- Fixed electrical contact in a robot tool plate; a sprung probe lands on it at every tool change.
- It sits in a 1.6 mm hole through 3 mm of glass-filled plastic and must stay put under 1.5 N from above and while being soldered.
- The touching surface is 0.4 mm above the plastic.
- Neighbours are 3.8 mm away, centre to centre. At least 1.7 mm of plastic must remain between live edges.
- Under the plastic comes 1.5 mm of poured epoxy, then a wiring room with 13.5 mm free depth.
- An AWG22 stranded wire, about 0.8 mm across its strands, is soldered on from below.
- 3 A at 50 V; coolant splashes, frequent wiping.
- 19 in each plate, 19,000 a year.

At 19,000 a year a small round part belongs on a bar lathe, and C360 brass cuts fast and solders well. Hard gold over nickel keeps the touching surface from tarnishing.

The head is 2 mm wide, which leaves 1.8 mm to the next one. Its 0.4 mm height sets the touching surface, and its underside is the stop when the contact is pressed in. The shank is 1.61 mm, and a slight taper over the last 0.4 mm leads it in. Plain, it would have only 0.01 mm of press in the 1.6 mm hole, less than a moulded hole varies. So it has a straight knurl of 16 ridges, from 0.5 to 2.5 mm under the head. At 1.7 mm over the crests, the knurl has 0.1 mm of press and bites in the plastic.

Under the head the shank is 7.5 mm long: 3 mm in plastic, 1.5 mm in epoxy and 3 mm free for the iron. A cup 0.9 mm wide and 2 mm deep, drilled in the end, takes the strands. The wall round the cup is the smallest section, 0.9 mm² at the tapered tip, so 3 A means at most about 3 A/mm².

The part in build123d (millimetres):

```python
"""Contact, with a straight knurl on its shank."""

from math import radians, tan
from build123d import *

EDGE = 0.4  # length of the lead-in taper
CONTACT_D = 1.61
CONTACT_L = 7.5
KNURL_D, KNURL_TOP, KNURL_L = 1.7, 0.5, 2  # over the crests; its top is this far under the head
CONTACT_HEAD_D, CONTACT_HEAD_H, CONTACT_EDGE, CUP_D, CUP_DEPTH = 2, 0.4, 0.1, 0.9, 2
UP = (Align.CENTER, Align.CENTER, Align.MIN)
DOWN = (Align.CENTER, Align.CENTER, Align.MAX)


def drilled(d, depth, size=0, length=0, angle=118):
    """A blind hole down from z = 0 with the drill's point, tapped or reamed to a size over a length."""
    with BuildPart() as hole:
        Cylinder(d / 2, depth, align=DOWN)
        with Locations((0, 0, -depth)):
            Cone(0, d / 2, d / 2 / tan(radians(angle / 2)), align=DOWN)
        if size:
            Cylinder(size / 2, length, align=DOWN)
    return hole.part


with BuildPart() as contact:
    Cylinder(CONTACT_HEAD_D / 2, CONTACT_HEAD_H, align=UP)
    chamfer(contact.edges().sort_by(Axis.Z)[-1], CONTACT_EDGE)
    Cylinder(CONTACT_D / 2, CONTACT_L - EDGE, align=DOWN)
    with Locations((0, 0, -KNURL_TOP)), PolarLocations(0, 4, angular_range=90):  # the corners of four squares are the knurl's ridges
        Box(KNURL_D / 2**0.5, KNURL_D / 2**0.5, KNURL_L, align=DOWN)
    with Locations(Pos(Z=-CONTACT_L) * Rot(X=180)):  # lead-in and solder cup
        Cone(CONTACT_D / 2, CONTACT_D / 2 - CONTACT_EDGE, EDGE, align=DOWN)
        add(drilled(CUP_D, CUP_DEPTH), mode=Mode.SUBTRACT)

result = contact.part
```
